This part leads fan air through a server's heat sink and memory; it is lifted in and out by hand with the chassis lid off, must be insulating and UL 94 V-0, and sees 60 °C air at up to 50 Pa, with 20,000 needed a year. Measured from the fans' inlet faces, the left side of the fan pair (looking with the air flow) and the board's face, the fans fill 0 to 28 mm lengthwise, 0 to 80 mm across and up to 33.5 mm high, with leads beside them up to 7 mm, while the parts to be cooled start at 48 mm, must be covered to at least 133 mm, and lie from -4 to 78 mm across. Fin tips are at 33 mm with at most 2 mm open above them, memory is at 33.65 mm and the lid at 34.9 mm; a backplane at -8 mm and connectors at 162 mm bound the length.

Only 1.25 mm separates memory and lid, so the roof is 0.5 mm film, flame-retardant polycarbonate, with its underside at 34 mm. Air pressure can lift it 0.4 mm to the lid, which leaves 1.4 mm over the fins.

The fans and the cooled parts are offset, so there are two channels under one roof. The narrow one is 81 mm clear, for 0.5 mm of play on each side of the fans. The wide one is 89 mm clear and 115 mm long, and stands 3.5 mm off the parts on each side, which leaves room for a fold that is a few degrees out. The long walls reach the board; the short ones stop 8.5 mm above it, over the leads.

One steel-rule die cuts the blank. A knife slit at each side runs through the short wall's fold, so neighbouring walls can fold on different lines while the roof stays whole. The four folds are made hot, with an inside radius of one film thickness, so that they hold their angle. Lower corners of 5 mm radius keep the walls from catching.

The part in FreeCAD (millimetres):

```python
"""Shroud.

x runs from the outlet to the inlet, against the air flow, y from the near (left) long wall to the far one, z up from the board.
The brief's datum, the fans' inlet faces and the left side of the fan pair, is at x = 152, y = 8.
"""

import FreeCAD as App
import Part
from FreeCAD import Vector

FILM = 0.5  # flame-retardant polycarbonate, UL 94 V-0
FOLD_R = FILM
FOLD_OUTER_R = FOLD_R + FILM
LENGTH = 152
DUCT_LENGTH = 115  # the wide part, over heat sink and memory; the modules run on out of its open end
WIDTH = 90
FIN_TOP = 33  # fin tips of a 1U heat sink, 26 high on a processor of 7
FIN_GAP = 1  # under 2, against bypass; the roof so clears a standard DIMM, 31.25 high on a socket seat of 2.4
HEIGHT = FIN_TOP + FIN_GAP + FILM  # to the top of the roof, 0.4 under the lid of a 1U chassis 43 high
CORNER_R = 5  # lower corners of all four walls
FAN = 40
FAN_PLAY = 1
INLET_WIDTH = 2 * FAN + FAN_PLAY + 2 * FILM
INLET_DEPTH = 26  # from the top of the roof to the edge of the short walls
FAR_STEP = 1  # the far short wall stands in by this much
INLET_FAR = WIDTH - FAR_STEP
INLET_NEAR = INLET_FAR - INLET_WIDTH
SLIT = 0.1  # a single knife cut parts each short wall from its long neighbour, and ends at the fold
INLET_START = DUCT_LENGTH + SLIT
DUCT = (0, DUCT_LENGTH, 0, WIDTH, HEIGHT)
INLET = (INLET_START, LENGTH, INLET_NEAR, INLET_FAR, INLET_DEPTH)


def edges_along(shape, direction, z):
    """The straight edges that run along direction at height z."""
    return [
        e
        for e in shape.Edges
        if isinstance(e.Curve, Part.Line)
        and abs(e.tangentAt(e.FirstParameter).dot(direction)) > 0.999
        and abs(e.CenterOfMass.z - z) < 1e-4
    ]


def channel(start, end, near, far, depth):
    """A length of roof with a wall folded down on each side."""
    x_axis = Vector(1, 0, 0)
    y_axis = Vector(0, 1, 0)
    bottom = HEIGHT - depth
    inside = Part.makeBox(
        end - start, far - near - 2 * FILM, depth - FILM, Vector(start, near + FILM, bottom)
    )
    inside = inside.makeFillet(FOLD_R, edges_along(inside, x_axis, HEIGHT - FILM))
    outside = Part.makeBox(end - start, far - near, depth, Vector(start, near, bottom))
    outside = outside.makeFillet(FOLD_OUTER_R, edges_along(outside, x_axis, HEIGHT))
    folded = outside.cut(inside).Solids[0]
    return folded.makeFillet(CORNER_R, edges_along(folded, y_axis, bottom))


# The roof runs on whole between the two slits
bridge = Part.makeBox(
    SLIT,
    INLET_WIDTH - 2 * FOLD_OUTER_R,
    FILM,
    Vector(DUCT_LENGTH, INLET_NEAR + FOLD_OUTER_R, HEIGHT - FILM),
)

shroud = channel(*DUCT).fuse(bridge).fuse(channel(*INLET)).removeSplitter()

result = shroud
Part.show(result)
```
